This cover closes the right rear flank of a round indoor robot, between a front bumper that slides 20 mm back and a rear hatch, and no finger may be caught at either. From the robot's middle (x right as one sees it from the front, y rearward, z above the floor, mm), its outside continues the neighbours' surface, with a radius of 276 at z = 20, 271 at 123 and 256 at 150; the bumper, 3 thick, ends at y = -20 at rest, the hatch's edge is at x = 111.5, a wheel hood reaches x = 241, and the floor plate offers fixings at z = 66 at (248, 3), (216, 135) and (142, 211), 16 inside the wall, where M4 screws from below enter ABS lugs cemented to the skirt's inside. Two push-in sonars with 18.9 bodies, for panels up to 3.5, look out at z = 100, at 116 and 138 degrees from straight ahead; a knock brings 100 N at y = -14, and 150 are needed a year.

The moving joint shapes this part. A butt joint would open and close on a finger, so the skirt starts at y = -36 and runs under the bumper's end. From about y = 84 forward its flank leaves the round outline and follows the inside of the bumper as that stands at full stroke. The gap is just under 5 at rest and 2.5 when pushed in. Against the hatch there is a fixed 1 mm seam.

It is vacuum formed from ABS, 3 thick, then trimmed, drilled and painted: a cheap mould suits 150 a year. The wall leans in by 2.8 degrees, which helps it off the mould, and 3 mm suits the sonars' snap fingers. Their holes are 19, square to the wall.

The knock lands 17 ahead of the front fixing: 1.7 N m over about 120 of height, or 9 MPa. A ledge turned in at the top, to a radius of 250, stiffens the upper edge. The lower edge is 30 off the floor.

CAD program (CadQuery, mm):

```python
"""Right skirt."""

import math
import cadquery as cq


def sin(a):
    return math.sin(math.radians(a))


def cos(a):
    return math.cos(math.radians(a))


def around(r, bearing):
    return r * sin(bearing), -r * cos(bearing)


WALL = 3  # as formed
SEAM = 1
SKIRT_Z = 30
SKIRT = ((276, 20), (271, 123), (256, 150), (226, 164))  # radius, height
LEDGE_R = 250  # inner edge of the skirt's top ledge
SKIRT_START = -36
HATCH_HALF = 112
SKIRT_TUCK = 5.5  # the skirt's outside lies so far within the bumper's at full stroke; the gap is under 5 at rest and 2.5 at full stroke, too narrow for a finger
SONAR_BEARINGS = (116, 138)
SONAR_Z = 100
SONAR_D = 19
BUMP = 20


def inset_line(points, inset):
    """A chain of straight lines, moved to its left."""
    ways = [(cq.Vector(*b) - cq.Vector(*a)).normalized() for a, b in zip(points, points[1:])]
    lefts = [cq.Vector(-w.y, w.x) for w in (ways[0], *ways, ways[-1])]
    moved = [cq.Vector(*p) + (a + b) * (inset / (1 + a.dot(b))) for p, a, b in zip(points, lefts, lefts[1:])]
    return [(p.x, p.y) for p in moved]


def slab(x0, x1, y0, y1, z0, z1):
    return cq.Workplane(origin=(x0, y0, z0)).box(x1 - x0, y1 - y0, z1 - z0, centered=False)


def skirt_body(inset=0, less=0, axis_y=0):
    points = [(r - less, z) for r, z in inset_line([*SKIRT, (100, SKIRT[-1][1] + 6)], inset)]
    return (
        cq.Workplane("YZ")
        .polyline([*points, (0, points[-1][1]), (0, points[0][1])])
        .close()
        .revolve(360, (0, 0), (0, 1))
        .translate((0, axis_y, 0))
    )


def tucked_body(inset=0):
    """The right skirt, before trimming: its flank follows the bumper's inside as that stands at full stroke."""
    return skirt_body(inset).intersect(skirt_body(inset, SKIRT_TUCK, BUMP))


def sonar_plane(bearing):
    (r0, z0), (r1, z1) = SKIRT[:2]
    slope = (r0 - r1) / (z1 - z0)
    return cq.Plane(
        origin=(*around(r0 - slope * (SONAR_Z - z0), bearing), SONAR_Z),
        xDir=(*around(1, bearing + 90), 0),
        normal=(*around(1, bearing), slope),
    )


def make_right_skirt():
    ledge_opening = cq.Workplane("XY").cylinder(400, LEDGE_R).rotate((0, 0, 0), (0, 0, 1), -90)
    skirt = (
        tucked_body()
        .intersect(slab(HATCH_HALF + SEAM / 2, 300, SKIRT_START, 300, SKIRT_Z, 200))
        .cut(tucked_body(WALL))
        .cut(ledge_opening)
    )
    for bearing in SONAR_BEARINGS:
        skirt = skirt.cut(cq.Workplane(sonar_plane(bearing)).cylinder(16, SONAR_D / 2))
    return skirt


result = make_right_skirt()
```
